- Holds one end of a cabinet door's pivot. Each door has one above and one below, and a vehicle has two doors: 800 a year.
- Datum: the pivot's axis.
- Pivot: a 6 mm steel pin, 12 long, which must stay fixed here and turn in the door.
- Cabinet wall: 1.5 mm steel sheet, its inner face 8.5 from the pivot. It runs past the tab on both sides, just above or below the door's opening.
- Door: 2.5 kg, its free edge 571 from the pivot. The two pivot points are 340 apart. Its folded edges, 1.5 thick, turn on the pins up to 2 from the tab. It opens to 105 degrees, where its face meets the opening's edge 13 from the pivot.
- Someone may lean on the open door's free edge with 100 N.
- Painted together with the cabinet, indoors.

Leaning down on the door, with its own weight, pulls each pin sideways with (100 x 571 + 25 x 280)/340 = 189 N. On a 6 mm pin in 5 mm plate that is 6.3 MPa on average. The door bears on the pin 2.5 + 2 + 0.75 = 5.25 mm from the plate's middle, so the hole's mouth sees 6.3 x (1 + 6 x 5.25/5) = 46 MPa, which S235 bears easily.

Leaning sideways on the fully open door is far worse, because it pries over the opening's edge: 100 x (571 - 13)/13 = 4290 N, or about 2150 N on each pin. That is 72 MPa on average and about 520 at the hole's mouth, where S235 yields at 235. The tab alone doesn't hold this, and the pins would tilt. So a strap is asked of the designers of door and cabinet. It stops the door at 90 degrees, before the face meets the edge. It is fixed to both some 220 mm from the pivot, so that it runs at least 140 mm from the pivot when taut, and its lug on the cabinet reaches in past the closed door's folded edge. The strap pulls with at most 100 x 571/140 = 408 N. Even if one pin takes all of that and the 21 N from the door's weight, it bears about 430 N, which is 105 MPa at the hole's mouth, and the thickness serves the pin's grip more than its strength. The tab is drawn for a door with this strap, and doesn't hold the sideways lean without it.

The tab is a flat piece of S235, laser-cut and welded by its long edge to the wall. The hole is finished in a jig after welding, so that heat can't shift the pivot. It is 5.98 mm, which holds the pin by a press fit.

The edge is 60 mm long and spreads the pull over the thin sheet. The tab runs 14 mm to one side of the pivot and 46 to the other. It is 22 mm deep, which leaves about 10 mm of steel beyond the hole. Its two inner corners are rounded to 6 mm, because hands reach past them into the cabinet.

CAD program (OpenSCAD, mm):

```openscad
// Hinge tab. z is the door's pivot; the edge toward -y is welded to the shell.

$fn = 96;

TIGHT = 0.02;
SHELL_T = 1.5;
DOOR_PIVOT = [280, 10];
TAB_T = 5;
DOOR_PIN = 6;

TAB_SIZE = [60, 22];
CORNER_R = 6;
eps = 0.01;

module drill(places, diameter, depth) {
    for (p = places)
        translate([p[0], p[1], p[2] - depth - eps])
            cylinder(d = diameter, h = depth + 2 * eps);
}

module outline() {
    translate([-14, SHELL_T - DOOR_PIVOT[1]])
        hull() {
            square([TAB_SIZE[0], TAB_SIZE[1] - CORNER_R]);
            for (x = [CORNER_R, TAB_SIZE[0] - CORNER_R])
                translate([x, TAB_SIZE[1] - CORNER_R])
                    circle(r = CORNER_R);
        }
}

difference() {
    linear_extrude(height = TAB_T)
        outline();
    drill([[0, 0, TAB_T]], DOOR_PIN - TIGHT, TAB_T);
}
```
